A router's spindle motor has a plain 8 mm shaft that stands out 21 mm, with a flat 0.5 mm deep and 5 mm long centred 6 mm from the motor's face. This part must carry a drill chuck on it, true and without slip, at 12,000 rpm. The chuck has a B12 socket: 12.065 mm at the mouth, taper 1:20.047, 18.5 mm long.

Torque is 0.24 N m, 0.35 N m at peak. The cutter's tip, 87 mm below the chuck's upper face, can see 50 N sideways. The motor's face must not be touched. Output is 400 a year.

Runout matters most at this speed, so the arbor is turned from C45 with the taper cut first and the bore then made true to it. The upper 8 mm of the bore is 7.98 mm wide for the 8 mm shaft and is shrunk on. The whole bore is 20 mm deep, so the arbor stops 1 mm short of the motor's face with the shaft on the bore's floor.

That depth carries the shaft 9 mm into the taper and keeps the chuck close to the motor. The wall there is still 1.8 mm: 50 N × 78 mm on a section modulus of 117 mm³ gives 33 MPa, low for C45. A shrink fit all the way down, though, swells the taper's upper 9 mm by 0.02 × 8 / 11.8 = 0.014 mm in diameter, while the rest keeps its size, so the chuck seats on only half its length and can't be trusted to run true. The bore is therefore opened to 8.1 mm from 8 mm below the upper face down to the floor. The fit ends 3 mm above the taper, and the grip left in the collar still holds over 5 N m. The 50 N, 94 mm below the middle of that grip, shifts its pressure of about 210 MPa by some 40 MPa at the ends, so it stays tight.

Above the taper, a collar 18 mm in diameter and 10 mm long gives 5 mm of thread for each of two M4 set screws at 90 degrees. One bears on the shaft's flat and backs up the shrink fit. Blacking protects the surface.

CAD program (CadQuery, mm):

```python
"""Chuck arbor. Its upper face is z = 0, 1 mm below the motor's face; the shaft enters there, and the B12 taper points down."""

import cadquery as cq

LEAD_IN = 0.5
SPINDLE_SHAFT = 8
TAPER_D, TAPER_L, TAPER_RATIO = 12.065, 18.5, 20.047  # B12, DIN 238
TAPER_TIP = TAPER_D - TAPER_L / TAPER_RATIO
ARBOR_D = 18
ARBOR_L = 10
ARBOR_BORE = 20
ARBOR_NECK = 1
ARBOR_SEAT = SPINDLE_SHAFT - 0.02
ARBOR_GRIP, ARBOR_RELIEF_D = 8, SPINDLE_SHAFT + 0.1  # the shrink fit's length; below it the bore clears the shaft, so that the taper keeps its size
ARBOR_SCREWS = ("YZ", ARBOR_D / 2), ("XZ", -ARBOR_D / 2)  # towards +X and +Y: on the flat, and square to it


r, neck = ARBOR_D / 2, -ARBOR_L - ARBOR_NECK
arbor = (
    cq.Workplane("XZ")
    .polyline([(0, 0), (0, neck - TAPER_L), (TAPER_TIP / 2, neck - TAPER_L), (TAPER_D / 2, neck), (TAPER_D / 2, -ARBOR_L),
               (r - LEAD_IN, -ARBOR_L), (r, LEAD_IN - ARBOR_L), (r, -LEAD_IN), (r - LEAD_IN, 0)])
    .close()
    .revolve(360, (0, 0, 0), (0, 1, 0))
)

# A bore that fits, with its lead-in.
arbor = arbor.faces(">Z").workplane(origin=(0, 0, 0)).hole(ARBOR_SEAT, ARBOR_BORE)
arbor = arbor.faces(">Z").edges(cq.selectors.RadiusNthSelector(0)).chamfer(LEAD_IN)

relief = cq.Workplane("XY", origin=(0, 0, -ARBOR_GRIP)).circle(ARBOR_RELIEF_D / 2).extrude(ARBOR_GRIP - ARBOR_BORE)
arbor = arbor.cut(relief)

for plane, reach in ARBOR_SCREWS:
    arbor = arbor.cut(cq.Workplane(plane, origin=(0, 0, -ARBOR_L / 2)).circle(4 / 2).extrude(reach))

result = arbor
```
